- Turning mast of a toy turret, with a bar across it that a finger can push. It turns endlessly, must stay where it is left, and should need 1 to 10 mN m.
- Datum: the top of its bearing seat, on the axis.
- Seat: 5 mm deep, 9.05 mm across at the top and 8.96 at its floor. From the floor a 5.0 mm bore runs on for 7.45 mm and opens into free space, which ends 17.5 mm below the datum.
- A dish of 23.8 mm stands with its pivot 23.4 mm away and 5 mm up. Upright, its rim is at 10.4 mm; tipped away by up to 48 degrees, its near edge rises to 17.2 mm. The bar must pass it at every tilt.
- On top goes a snap-on cap: bore 9.8 mm, lip 9.32 mm ending 1.25 mm up, and a 1.05 mm rib across it from 2 mm up.
- 100,000 a year, without loose springs.

Friction, retention and bearing all come from one ABS moulding. The foot is 8.9 mm across and 5 mm long. Below it hangs a split peg with two legs. Pads on the legs stand 0.15 mm proud of the bore and press with about 2 N each: 2 x 2 x 0.3 x 2.5 = 3 mN m. Barbs below the bore keep the mast in. Snapping them through bends each leg by 0.45 mm over 7.6 mm, about 1.7 per cent of strain, which ABS takes once.

The crossbar's underside is 16 mm up, well over the upright rim. The bar sweeps 14.7 mm, so the tipped dish, which rises as it moves away, also clears it by about 1 mm.

The spigot on top has two lugs for the cap's lip and a notch for its rib, so that turning the cap turns the mast.

A bore from above keeps the walls even. Two slides form the legs of the peg and the undersides of the lugs.

The model, in FreeCAD:

```python
"""Turret mast."""

import math
import FreeCAD as App
import Part
from FreeCAD import Vector

WALL = 1.4  # floor under the mast's bore
RIB = 1.0
DRAFT = 1
RIB_DRAFT = 0.5
LEAD_IN = 0.3
EDGE_R = 0.5
PLAY = 0.2  # between mouldings that move past each other
FIT = 0.15  # of small running fits, and behind each catch
TIGHT = 0.09  # crush of the lugs in the cap
JOURNAL_D, JOURNAL_L = 8.9, 5.0  # the mast's foot, in the bearing seat
PIVOT_D, PIVOT_L, PIVOT_NOSE, PIVOT_SLIT, PIVOT_FLATS = 5.0, 7.6, 1.6, 1.9, 3.0  # the split peg and its bore
PIVOT_PAD_L, PIVOT_PRELOAD, BARB = 1.0, 0.15, 0.3  # a pad on each leg is drawn so far into the bore
MAST_D, MAST_H, MAST_BORE = 9.4, 16.0, 6.1  # the crossbar clears the dish at any tilt
YOKE, YOKE_H, YOKE_SEAT_D = (10.8, 5.3), 2.6, 11.0
CROSSBAR, CROSSBAR_H, CROSSBAR_Y = (25.2, 4.0), 2.0, 4.0
CROSSBAR_TIP, CROSSBAR_TIP_H = (27.1, 3.2), 1.3
CAP_BORE = 9.8
SPIGOT_L = 3.0
SPIGOT_D, SPIGOT_NECK_L, SPIGOT_LUG_W = 8.9, 1.4, 3.0
CAP_KEY_DEPTH = 1.0


def tan(degrees):
    return math.tan(math.radians(degrees))


def patch(size, at=(0, 0), z=0.0):
    """A level rectangle at height z."""
    points = [Vector(at[0] + i * size[0] / 2, at[1] + j * size[1] / 2, z) for i, j in ((1, 1), (-1, 1), (-1, -1), (1, -1))]
    return Part.makePolygon(points + points[:1])


def drafted(size, height, at=(0, 0), z=0.0, angle=DRAFT):
    """Extrudes a level rectangle up or down, narrowing by the draft angle."""
    inset = 2 * abs(height) * tan(angle)
    tip = (size[0] - inset, size[1] - inset)
    return Part.makeLoft([patch(size, at, z), patch(tip, at, z + height)], True, True)


def turned(half_section):
    """A solid of revolution about the z axis, from points (radius, z)."""
    points = [Vector(0, r, z) for r, z in half_section]
    face = Part.Face(Part.makePolygon(points + points[:1]))
    return face.revolve(Vector(0, 0, 0), Vector(0, 0, 1), 360)


def split_peg(half_section, flats, slit):
    """A turned peg that hangs from z = 0, with two flats and a slit that leaves a leg toward +x and one toward -x."""
    tip_z, reach = min(z for _, z in half_section), 4 * max(r for r, _ in half_section)
    peg = turned([(0, 0), *half_section, (0, tip_z)])
    peg = peg.common(drafted((reach, flats), tip_z, angle=RIB_DRAFT))
    return peg.cut(drafted((slit, reach), -tip_z, z=tip_z, angle=RIB_DRAFT))


def make_turret_mast():
    """Its origin is the datum: on the axis, level with the top of the bearing seat."""
    seat_z, shank_r, pad_r = MAST_H + YOKE_H, (PIVOT_D - PLAY) / 2, PIVOT_D / 2 + PIVOT_PRELOAD
    pad_z, barb_r = PIVOT_PAD_L - PIVOT_L, pad_r + BARB
    top_z = seat_z + SPIGOT_L

    # split peg: the pads on its legs press on the bore with 2 N and hold 3 mN m, and the barbs keep it in
    leg = [(shank_r, 0), (shank_r, pad_z + EDGE_R), (pad_r, pad_z), (pad_r, -PIVOT_L), (barb_r, -PIVOT_L), (barb_r, -PIVOT_L - LEAD_IN), (shank_r - PLAY, -PIVOT_L - PIVOT_NOSE)]
    peg = split_peg(leg, PIVOT_FLATS, PIVOT_SLIT).translated(Vector(0, 0, -JOURNAL_L))

    # journal, mast, yoke seat and spigot
    neck_r = JOURNAL_D / 2 - (JOURNAL_L - LEAD_IN) * tan(RIB_DRAFT)
    yoke_r = (YOKE_SEAT_D - 0.2) / 2
    mast = turned([
        (0, -JOURNAL_L),
        (neck_r - LEAD_IN * tan(30), -JOURNAL_L),
        (neck_r, LEAD_IN - JOURNAL_L),
        (JOURNAL_D / 2, 0),
        (MAST_D / 2, MAST_H),
        (yoke_r + YOKE_H * tan(DRAFT), MAST_H),
        (yoke_r, seat_z),
        (SPIGOT_D / 2, seat_z),
        (SPIGOT_D / 2, top_z - LEAD_IN),
        (SPIGOT_D / 2 - LEAD_IN * tan(30), top_z),
        (0, top_z),
    ])

    # yoke and crossbar
    bars = []
    for size, height in ((YOKE, YOKE_H), (CROSSBAR, CROSSBAR_H), (CROSSBAR_TIP, CROSSBAR_TIP_H)):
        bar = drafted(size, height, (0, CROSSBAR_Y), MAST_H, 2)
        rim = [e for e in bar.Edges if e.CenterOfMass.z > MAST_H + height - 0.01]
        bars.append(bar.makeFillet(LEAD_IN, rim))

    # two lugs on the spigot for the cap's lip, and a notch for its rib
    lug_r, lug_z, lug_point = (CAP_BORE + TIGHT) / 2, seat_z + SPIGOT_NECK_L, 1.0
    lugs = turned([(0, lug_z), (lug_r, lug_z), (lug_r, top_z - lug_point), (lug_r - lug_point * tan(25), top_z), (0, top_z)])
    lugs = lugs.common(Part.makeBox(2 * CAP_BORE, SPIGOT_LUG_W, 2 * SPIGOT_L, Vector(-CAP_BORE, -SPIGOT_LUG_W / 2, seat_z)))
    notch = drafted((RIB + PLAY, 2 * CAP_BORE), -CAP_KEY_DEPTH - FIT, z=top_z)

    floor_z = WALL - JOURNAL_L
    bore_l = top_z - floor_z
    bore = Part.makeCone(MAST_BORE / 2, MAST_BORE / 2 + bore_l * tan(DRAFT), bore_l, Vector(0, 0, floor_z))

    mast = mast.multiFuse([peg, *bars, lugs]).removeSplitter()
    return mast.cut(notch).cut(bore).removeSplitter()


result = make_turret_mast()
Part.show(result)
```
